We need the bars that tie the front legs of a machine frame to the rear ones, at table height and near the floor. The legs are slotted aluminium profile, 90 mm square, and stand 600 mm apart, face to face. Each leg face has two upright slots, 10 mm wide and 22.5 mm either side of its middle. A 7.5 mm key hole leads through the leg to each slot, 22.5 mm below the bar's top.

The upper bars' tops lie flush with the legs and carry a table plate, which is held by an M8 screw 22.5 mm in from the outer face, somewhere along the length. Take half the machine's 350 kg at mid-span as the worst load, 1.7 kN. On one side, two M8 screws also hold the arm's pedestal through the plate to the upper bar, 22.5 mm in from the bar's inner face and 60 mm either side of mid-length. The arm on the table also jerks the frame sideways. Dry indoor use; 80 bars a year.

The bar must fill a 600 mm gap, stay square under sideways jerks and take a table screw anywhere along its outer edge and the pedestal's two along its inner one. Slotted 6063 profile does this without drilling for the screws, and at 80 a year it only needs sawing, tapping and anodising.

I choose the 90 mm square section, so that the bar covers the whole leg face and its bolts sit 45 mm apart, in line with both slots. Under 1.7 kN the bending moment is 1,700 × 600 / 4 = 255 N m. Counting only the outer skins, about 70 × 2.4 mm at top and bottom, the section modulus is some 14,000 mm³ and the stress 18 MPa.

The upper two cores are tapped M10, 25 mm deep, at each end. They lie 22.5 mm below the top, where the key holes are. The outer edges of the sawn ends are broken by 0.3 mm.

CAD program (CadQuery, mm):

```python
"""Side rail."""

import cadquery as cq

PITCH = {10: 1.5, 16: 2.0}  # ISO metric coarse
EDGE_BREAK = 0.3  # on the cut edges that a hand meets, where a piece is too large to tumble
GRID, PROFILE_EDGE, PROFILE_WALL = 45.0, 3.0, 2.4
HALF = GRID / 2
SLOT_MOUTH, SLOT_LIP, SLOT_WIDTH, SLOT_SHOULDER, SLOT_DEPTH, SLOT_FLOOR = 10.2, 4.5, 20.0, 9.9, 13.5, 12.8
CORE_BOLT, CORE_THREAD = 10, 25.0
CORNER_VOID, WEB_HALF, HUB_HALF = 7.6, 3.0, 12.5
DEPTH = 780.0
BEAM = 2 * GRID
FOOT_THREAD = 16
LENGTH = DEPTH - 2 * BEAM


def groove(half):
    """A cutter as long as the rail, its section mirrored about the y axis."""
    whole = [(-x, y) for x, y in half] + half[::-1]
    return cq.Workplane("XY").polyline(whole).close().extrude(LENGTH)


half_slot = [(SLOT_MOUTH / 2, 1), (SLOT_MOUTH / 2, -SLOT_LIP), (SLOT_WIDTH / 2, -SLOT_LIP), (SLOT_WIDTH / 2, -SLOT_SHOULDER), (SLOT_FLOOR / 2, -SLOT_DEPTH)]
near, far = HALF - SLOT_WIDTH / 2 - PROFILE_WALL, HALF - SLOT_FLOOR / 2 - PROFILE_WALL
half_void = [
    (near, -PROFILE_WALL),
    (near, -SLOT_SHOULDER - 1),
    (far, -SLOT_DEPTH - 1),
    (far, far + WEB_HALF - GRID),
    (HUB_HALF - WEB_HALF, HUB_HALF - GRID),
]
inset = 2 * PROFILE_WALL + CORNER_VOID

# A length of profile along z, its sawn ends brushed round the outside
bar = (
    cq.Workplane("XY")
    .box(2 * GRID, 2 * GRID, LENGTH, centered=(True, True, False))
    .edges("|Z")
    .fillet(PROFILE_EDGE)
    .faces("|Z")
    .edges()
    .chamfer(EDGE_BREAK)
)

# Two slots and the void between them, on each side
slot = groove(half_slot)
side = (
    slot.translate((-HALF, GRID, 0))
    .union(slot.translate((HALF, GRID, 0)))
    .union(groove(half_void).translate((0, GRID, 0)))
)
for turn in (0, 90, 180, 270):
    bar = bar.cut(side.rotate((0, 0, 0), (0, 0, 1), turn))

# Corner voids, cores for M10 and the central core
bar = (
    bar.rarray(2 * GRID - inset, 2 * GRID - inset, 2, 2)
    .rect(CORNER_VOID, CORNER_VOID)
    .cutBlind(LENGTH)
    .rarray(GRID, GRID, 2, 2)
    .circle((CORE_BOLT - PITCH[CORE_BOLT]) / 2)
    .cutBlind(LENGTH)
    .pushPoints([(0, 0)])
    .circle((FOOT_THREAD - PITCH[FOOT_THREAD]) / 2)
    .cutBlind(LENGTH)
)

# The cores that take central bolts: the upper row
bolt_cores = [(-HALF, HALF), (HALF, HALF)]
bar = bar.pushPoints(bolt_cores).circle(CORE_BOLT / 2).cutBlind(CORE_THREAD)
bar = (
    bar.faces(">Z")
    .workplane(origin=(0, 0, LENGTH))
    .pushPoints(bolt_cores)
    .circle(CORE_BOLT / 2)
    .cutBlind(-CORE_THREAD)
)

result = bar
```
